Dirt enters a robot's dust bin through a low chimney in its floor. When the blower stops, or the bin is carried to the dustbin, nothing may fall back out. We need a non-return closure for that chimney.

Datum: the opening's rear edge, at the level of the chimney's rim. The opening runs 29.5 mm forward and is 67 mm wide. The flat rim round it is 2.8 mm wide at the rear and 1.8 mm on the other sides. The bin's ceiling is 22 mm above the rim.

Air comes up with dust, hair and crumbs. The blower can pull 19.5 kPa, but the closure should cost almost none of it. It has to open and shut for years without a hinge that hair could block. One per robot, 300,000 a year.

Hair rules out a pin hinge, so the flap is its own hinge: a plain sheet of EPDM, 1 mm thick, glued along the rear rim. It needs no mould; a steel-rule die cuts it from sheet.

It measures 33.7 x 70 mm. That covers 2.7 mm of the rear rim for the glue and overlaps the opening by 1.5 mm on the other three sides, where it seals by lying flat. The corners have a radius of 5 mm.

The sheet weighs about 2.8 g. Over the opening's 1,980 mm² that is some 14 Pa to lift its weight, nothing beside 19.5 kPa. Bent up by 35 degrees, its free edge rises 31 x sin 35° = 18 mm and stays below the ceiling. Weight and the rubber's own spring close it again.

The part in OpenSCAD (millimetres):

```openscad
// Inlet flap. Glued along its rear edge. The air lifts it, and it falls shut on the chimney when the blower stops.
//
// Drawn where it lies in the robot, x forward and z up: the datum, the opening's rear edge at the rim, is at x = -26.5, z = 68, and the opening's middle is at y = -3.

$fn = 96;

THROAT = [-26.5, -2.5, -36.5, 30.5];
CHIMNEY = [THROAT[0], 3, THROAT[2], THROAT[3]];
CHIMNEY_TOP = 68;

// A rectangle between its edges, with corners of radius r.
module rect(x0, x1, y0, y1, r) {
    translate([x0 + r, y0 + r])
        offset(r = r)
            square([x1 - x0 - 2 * r, y1 - y0 - 2 * r]);
}

INLET_FLAP = [CHIMNEY[0] - 2.7, CHIMNEY[1] + 1.5, CHIMNEY[2] - 1.5, CHIMNEY[3] + 1.5, 5];
FLAP_T = 1;

module flap() {
    translate([0, 0, CHIMNEY_TOP])
        linear_extrude(height = FLAP_T)
            rect(INLET_FLAP[0], INLET_FLAP[1], INLET_FLAP[2], INLET_FLAP[3], INLET_FLAP[4]);
}

flap();
```
